A rotator's 40 mm shaft stands in a round socket, 60 mm outside, on top of a log grapple; aligned 20 mm holes cross both. The part wanted here joins the two, and everything below hangs on it. It carries 10 kN downward and, at the same time, 280 N·m of stall torque about the shaft. The frame's top plate lies 26 mm below the holes' axis and hose fittings run 31 mm above it. It must not squeeze the socket, must not work loose outdoors, and must come out with spanners. Yearly need: 300.

Half the weight is 5 kN on each shear plane, and the torque adds 280 / 0.040 = 7 kN. Together that is 8.6 kN on 311 mm², or 28 MPa, which is light for heat-treated 42CrMo4. It is turned from hexagon bar, so the 30 mm head needs no milling, and its corners stay 17 mm from the axis.

The plain shank is 19.9 mm across and 81 mm long. Being 21 mm longer than the socket is wide, it floats, clamps nothing and always fills both walls. The end steps down to M18 × 1.5 behind a 2.5 mm relief, so a lock nut stops on the shank's shoulder. That shoulder is 2.1 mm wide, but the nut's countersunk mouth leaves under 1 mm of it to bear on, so the nut should be an all-metal locking type that holds by its own grip, not by tightening torque.

CAD program (FreeCAD, mm):

```python
"""Cross bolt. A floating pin, captive between its head and a lock nut that is drawn against the shank's end; z = 0 under the head.
Wherever it floats, the plain shank lies in both walls of the socket."""

import math

import FreeCAD as App
import Part
from FreeCAD import Vector

LEAD = 1
CROSS_HOLE_D = 20
CROSS_SHANK_L = 81
CROSS_BOLT_D = CROSS_HOLE_D - 0.1
CROSS_THREAD = 18
CROSS_THREAD_L = 20
CROSS_NECK_D = 15.7
NECK_W = 2.5


def round_step(d, z0, z1):
    """A round length on the piece's z axis."""
    return Part.makeCylinder(d / 2, abs(z1 - z0), Vector(0, 0, min(z0, z1)))


def ring_groove(d0, d1, z0, width):
    """A square groove between two diameters."""
    outer = round_step(max(d0, d1), z0, z0 + width)
    return outer.cut(round_step(min(d0, d1), z0, z0 + width))


def rims(shape, *places):
    """The round edges about the z axis at these (diameter, z)."""
    circles = [e for e in shape.Edges if isinstance(e.Curve, Part.Circle)]
    return [e for e in circles if any(abs(2 * e.Curve.Radius - d) < 0.01 and (e.Curve.Center - Vector(0, 0, z)).Length < 0.01 for d, z in places)]


HEXAGON = {6: (10, 4, 5.2), 8: (13, 5.3, 6.8), 16: (24, 10, 14.8), 18: (27, 11.5, 18), 20: (30, 12.5, 18)}  # across flats, head, nut


def hexagon(flats, z0, z1):
    """A chamfered hexagon on the z axis, with its corners on x."""
    r = flats / 2 / math.cos(math.radians(30))
    corners = [Vector(r * math.cos(math.radians(60 * i)), r * math.sin(math.radians(60 * i)), z0) for i in range(6)]
    prism = Part.Face(Part.makePolygon(corners + corners[:1])).extrude(Vector(0, 0, z1 - z0))
    points = [(0, z0), (flats * 0.49, z0), (flats * 0.6, z0 + flats * 0.08), (flats * 0.6, z1 - flats * 0.08), (flats * 0.49, z1), (0, z1), (0, z0)]
    section = Part.Face(Part.makePolygon([Vector(x, 0, z) for x, z in points]))
    return prism.common(section.revolve(Vector(0, 0, 0), Vector(0, 0, 1), 360))


flats, head, _ = HEXAGON[CROSS_HOLE_D]
tip = -CROSS_SHANK_L - CROSS_THREAD_L
bolt = hexagon(flats, 0, head)
bolt = bolt.fuse(round_step(CROSS_BOLT_D, -CROSS_SHANK_L, 0))
bolt = bolt.fuse(round_step(CROSS_THREAD, tip, -CROSS_SHANK_L)).removeSplitter()
bolt = bolt.makeChamfer(LEAD, rims(bolt, (CROSS_THREAD, tip)))
bolt = bolt.cut(ring_groove(CROSS_NECK_D, flats, -CROSS_SHANK_L - NECK_W, NECK_W)).removeSplitter()

result = bolt
Part.show(result)
```
